- Top of a bench heater's case. Datum: case centre, z 0 at the top of the lower case, front towards −x, mm.
- Lower case: ends at y ±188.1, rear face x 103, front face x −102.8. M3 threads in the rear face at y ±177, z −25.8.
- A heated tray lies beneath, centred on x 27, with a mouth of 111.6 × 321.6. Spills on top must run into it.
- A soft 6 mm seal on the tray's rim stands 2 mm above z 0 when free. The cover squeezes it.
- Blocks pass straight down at x 27: one of 101.6 × 305, or a row of 95 × 304.
- A wedge strip under the front edge pulls the cover down as it slides 8 mm forward.
- Wiped with water and 70% ethanol; 1,000 a year.

The top takes the spills and the wiping, so it is brushed 304 stainless, 1.2 mm thick, cut by laser and folded.

- The opening is 106 × 316 mm. It clears the larger block by 2.2 mm at the sides and overhangs the tray's mouth by 2.8 mm all round, so drips fall inside.
- The deck is 381 × 216 mm and reaches 7.6 mm past the front face. There is no front skirt, so the cover can slide forward into place.
- Skirts 38 mm deep close the ends and the rear. Their front edges slant back by 8.5 mm.
- At the rear corners the end skirts wrap 22 mm round the back. The 4.2 mm screw holes pass through both layers, so the two screws that hold the cover also clamp its corners, and no weld is needed.

CAD program (CadQuery, mm):

```python
"""Cover. Here z 0 is the lower edge of the skirts; the top of the lower case is at z 36.8."""

import cadquery as cq

T = 1.2
BEND = 2 * T                            # outside radius
GAP = 0.2                               # between the laps of a folded corner
COVER_L, COVER_D, DECK_Z = 381, 216, 102
BASE_D = 206
REAR = BASE_D / 2
SKIRT, SLANT, COVER_LAP = 38, 8.5, 22
COVER_REAR = REAR + 2 * T + GAP
COVER_FRONT = COVER_REAR - COVER_D
BAY_X, BAY_W, BAY_L, BAY_R = 27, 106, 316, 4
COVER_SCREW_Y, COVER_SCREW_Z, COVER_HOLE = 177, 75, 4.2

end = COVER_L / 2

# Top and rear skirt
cover = (
    cq.Workplane("XZ")
    .moveTo(COVER_FRONT, SKIRT)
    .lineTo(REAR + T - BEND, SKIRT)
    .tangentArcPoint((BEND, -BEND))
    .lineTo(REAR + T, 0)
    .lineTo(REAR, 0)
    .lineTo(REAR, SKIRT - BEND)
    .tangentArcPoint((-T, T))
    .lineTo(COVER_FRONT, SKIRT - T)
    .close()
    .extrude(end - BEND, both=True)
)

# Top and end skirts
ends = (
    cq.Workplane("YZ", origin=(COVER_FRONT, 0, 0))
    .moveTo(-end, 0)
    .lineTo(-end, SKIRT - BEND)
    .tangentArcPoint((BEND, BEND))
    .lineTo(end - BEND, SKIRT)
    .tangentArcPoint((BEND, -BEND))
    .lineTo(end, 0)
    .lineTo(end - T, 0)
    .lineTo(end - T, SKIRT - BEND)
    .tangentArcPoint((-T, T))
    .lineTo(BEND - end, SKIRT - T)
    .tangentArcPoint((-T, -T))
    .lineTo(T - end, 0)
    .close()
    .extrude(REAR - T - COVER_FRONT)
)

# The end skirts wrap round the rear one
lap = (
    cq.Workplane("XY")
    .moveTo(REAR - T, end)
    .lineTo(COVER_REAR - BEND, end)
    .tangentArcPoint((BEND, -BEND))
    .lineTo(COVER_REAR, end - COVER_LAP)
    .lineTo(COVER_REAR - T, end - COVER_LAP)
    .lineTo(COVER_REAR - T, end - BEND)
    .tangentArcPoint((-T, T))
    .lineTo(REAR - T, end - T)
    .close()
    .extrude(SKIRT - BEND)
)
cover = cover.union(ends).union(lap).union(lap.mirror("XZ"))

slant = (
    cq.Workplane("XZ")
    .polyline([(COVER_FRONT, 0), (COVER_FRONT + SLANT, 0), (COVER_FRONT, SKIRT - BEND)])
    .close()
    .extrude(COVER_L, both=True)
)
cover = cover.cut(slant)
cover = cover.edges("|Y").edges("<Z").edges("<X").fillet(BEND)

bay = (
    cq.Workplane("XY", origin=(BAY_X, 0, SKIRT))
    .rect(BAY_W, BAY_L)
    .extrude(-T)
    .edges("|Z")
    .fillet(BAY_R)
)
screw_holes = (
    cq.Workplane("YZ", origin=(COVER_REAR, 0, COVER_SCREW_Z - DECK_Z + SKIRT))
    .pushPoints([(-COVER_SCREW_Y, 0), (COVER_SCREW_Y, 0)])
    .circle(COVER_HOLE / 2)
    .extrude(-3 * T)
)

result = cover.cut(bay).cut(screw_holes)
```
